- Earth pole of a 250 V locking plug. It must make contact before the live poles.
- Datum: the plug's face and axis.
- Outlet: takes a blade 1.52 thick and 7 wide, curved at 12.7 mean radius, standing out 24. An inward lip at 85 degrees, from 9.5 to 20.5 in front of the face, turns behind the outlet's plate and reaches in to 9.3 from the axis. A spring dimple needs a 3 mm hole, mid-width, 15.5 out.
- Support: a rigid disc, 2 to 5 behind the face. The blade enters it from behind and must not pull through.
- Conductor: 3.31 mm² of copper strands, 2.44 across, parallel to the axis, 0.6 beyond the blade's trailing edge and 10.9 out from the axis. Its insulation starts 17.7 behind the face.
- Load: at worst the cord's full 133 N pull.
- Dry rooms, 40 °C. 50,000 a year.

The outlet fixes the front, so my freedom is behind the face. I use brass C260 strip, 1.52 thick throughout, from a progressive die: it conducts well and takes the lip's tight bend of 1.22 inside.

The 7 mm width is a curve of 3.8 between two flats of 1.6, which the die needs. The plain stem is 7 x 1.52 = 10.6 mm², so 133 N gives 12.5 MPa of straight tension. But the lip takes the pull 3.3 inward and 5.1 sideways of the stem's middle. If the outlet's slot does not steady the blade, bending adds 133 x 3.3 / 2.2 + 133 x 5.1 / 12.4 = 254 MPa at the inner corner beside the lip, about 270 in all. So the strip must be half hard, which yields at about 350 MPa; soft strip would bend. The tip has corners of 1.2 and is coined to a wedge, 0.35 over 1.2 on each face, to find its slot.

Behind the disc the strip folds into a channel. Its end is a shoulder of about 10 mm², which bears on the disc at 13 MPa under the full pull. The channel runs on into a crimp barrel 6 long with a 1.84 bore. That is 2.66 mm², so the strands are squeezed by 20%.

CAD program (FreeCAD, mm):

```python
"""Earth blade."""

from math import cos, degrees, radians, sin

import FreeCAD as App
import Part
from FreeCAD import Vector

STRANDS_D = 2.44
CRIMP_R, CRIMP_LONG, NECK_LONG, NECK_LEG = 0.92, 6, 1.5, 0.4
BLADE_R, BLADE_T, BLADE_BEND_R = 12.7, 1.52, STRANDS_D / 2
HEAD_AT, TIP_R = 9.5, 1.2
EARTH_LONG, EARTH_W, FLANGE_ANGLE, FLANGE_LEG, FLANGE_END = 24, 7, 85, 2, 20.5
HOLE_D, HOLE_AT, HOLE_ROUND = 3, 15.5, 3.5
BEVEL, BEVEL_LONG = 0.35, 1.2  # lead-in on both faces of a tip
ROOT_LAND = 0.6
LAND = 1.6  # the die needs a narrow flat on each side of the earth's curve
EARTH_CURVE = EARTH_W - 2 * LAND
CARRIER_BACK = 5
BARREL_X, SHOULDER_END = 2.2, 8  # behind the carrier a blade widens into the channel of its barrel
BARREL_Z = BLADE_R - BLADE_T / 2 - BLADE_BEND_R


def across_barrel(y, x=0, z=0):
    """A point in the plane across the barrel at y, with its x towards the blade."""
    return Vector(BARREL_X - x, y, BARREL_Z + z)


def channel(y, leg, r, t):
    """A U of strip, open to the blade."""
    out = r + t
    return Part.Wire([
        Part.makeLine(across_barrel(y, leg, out), across_barrel(y, 0, out)),
        Part.Arc(across_barrel(y, 0, out), across_barrel(y, -out, 0), across_barrel(y, 0, -out)).toShape(),
        Part.makeLine(across_barrel(y, 0, -out), across_barrel(y, leg, -out)),
        Part.makeLine(across_barrel(y, leg, -out), across_barrel(y, leg, -r)),
        Part.makeLine(across_barrel(y, leg, -r), across_barrel(y, 0, -r)),
        Part.Arc(across_barrel(y, 0, -r), across_barrel(y, -r, 0), across_barrel(y, 0, r)).toShape(),
        Part.makeLine(across_barrel(y, 0, r), across_barrel(y, leg, r)),
        Part.makeLine(across_barrel(y, leg, r), across_barrel(y, leg, out)),
    ])


def crimp_tail(neck, r, t):
    """A neck and a crimped barrel; the ends of its wings butt, and the seam is left out."""
    start = neck + NECK_LONG
    sections = [channel(neck, NECK_LEG, r, t), channel(start, NECK_LEG, CRIMP_R, t)]
    centre, along = across_barrel(start), Vector(0, 1, 0)
    barrel = Part.makeCylinder(CRIMP_R + t, CRIMP_LONG, centre, along).cut(
        Part.makeCylinder(CRIMP_R, CRIMP_LONG, centre, along)
    )
    return barrel.fuse(Part.makeLoft(sections, True))


def on_arc(r, angle, along=0, centre=Vector(0, 0, 0)):
    """The point at an angle from the top of an arc, moved along the tangent there."""
    return centre + Vector(
        -r * sin(angle) - along * cos(angle),
        0,
        r * cos(angle) - along * sin(angle),
    )


def blade(start, end, land, flange=0):
    """A blade's curve, with a flat land on its trailing side, and a flat and the earth's flange on the other."""
    outer, inner = BLADE_R + BLADE_T / 2, BLADE_R - BLADE_T / 2
    curve = EARTH_CURVE / BLADE_R
    outer_end, inner_end = on_arc(outer, curve, LAND), on_arc(inner, curve, LAND)
    section = [
        Part.makeLine(Vector(land, 0, outer), Vector(0, 0, outer)),
        Part.Arc(Vector(0, 0, outer), on_arc(outer, curve / 2), on_arc(outer, curve)).toShape(),
        Part.makeLine(on_arc(outer, curve), outer_end),
    ]
    if flange:
        centre = on_arc(inner - BLADE_BEND_R, curve, LAND)
        bend_out = BLADE_BEND_R + BLADE_T
        turned = curve + radians(FLANGE_ANGLE)
        middle = (curve + turned) / 2
        leg = [
            on_arc(bend_out, turned, 0, centre),
            on_arc(bend_out, turned, flange, centre),
            on_arc(BLADE_BEND_R, turned, flange, centre),
            on_arc(BLADE_BEND_R, turned, 0, centre),
        ]
        section += [
            Part.Arc(outer_end, on_arc(bend_out, middle, 0, centre), leg[0]).toShape(),
            Part.makePolygon(leg),
            Part.Arc(leg[-1], on_arc(BLADE_BEND_R, middle, 0, centre), inner_end).toShape(),
        ]
    else:
        section.append(Part.makeLine(outer_end, inner_end))
    section += [
        Part.makeLine(inner_end, on_arc(inner, curve)),
        Part.Arc(on_arc(inner, curve), on_arc(inner, curve / 2), Vector(0, 0, inner)).toShape(),
        Part.makePolygon([Vector(0, 0, inner), Vector(land, 0, inner), Vector(land, 0, outer)]),
    ]
    solid = Part.Face(Part.Wire(section)).extrude(Vector(0, end - start, 0))
    return solid.translated(Vector(0, start, 0))


def stamped_blade():
    """Flange that locks behind the outlet's face, neck, root in the carrier, shoulder and barrel."""
    hole = Part.makeCylinder(HOLE_D / 2, 2 * BLADE_T, Vector(0, -HOLE_AT, BLADE_R - BLADE_T)).rotated(
        Vector(0, 0, 0), Vector(0, 1, 0), -degrees((HOLE_ROUND - LAND) / BLADE_R)
    )
    shoulder = Part.Face(channel(CARRIER_BACK, NECK_LEG, BLADE_BEND_R, BLADE_T))
    part = blade(-EARTH_LONG, 0, LAND).multiFuse([
        blade(-FLANGE_END, -HEAD_AT, LAND, FLANGE_LEG),
        blade(0, CARRIER_BACK, LAND + ROOT_LAND, FLANGE_LEG),
        blade(CARRIER_BACK, SHOULDER_END, BARREL_X, FLANGE_LEG),
        shoulder.extrude(Vector(0, SHOULDER_END - CARRIER_BACK, 0)),
        crimp_tail(SHOULDER_END, BLADE_BEND_R, BLADE_T),
    ]).removeSplitter()
    corners = [
        e for e in part.Edges
        if abs(e.Length - BLADE_T) < 0.01 and abs(e.CenterOfMass.y + EARTH_LONG) < 0.01
    ]
    return part.makeFillet(TIP_R, corners).cut(hole)


def make_blade():
    """Crimped, and with its tip coined to a wedge."""
    tip = -EARTH_LONG
    part = stamped_blade()
    for side in (1, -1):
        r, out = BLADE_R + side * (BLADE_T / 2 - BEVEL), BLADE_R + side * (BLADE_T / 2 + BEVEL)
        wedge = Part.makePolygon([
            Vector(r, tip, 0),
            Vector(out, tip, 0),
            Vector(out, tip + 2 * BEVEL_LONG, 0),
            Vector(r, tip, 0),
        ])
        part = part.cut(Part.Face(wedge).revolve(Vector(0, 0, 0), Vector(0, 1, 0), 360))
    return part


result = make_blade()
Part.show(result)
```
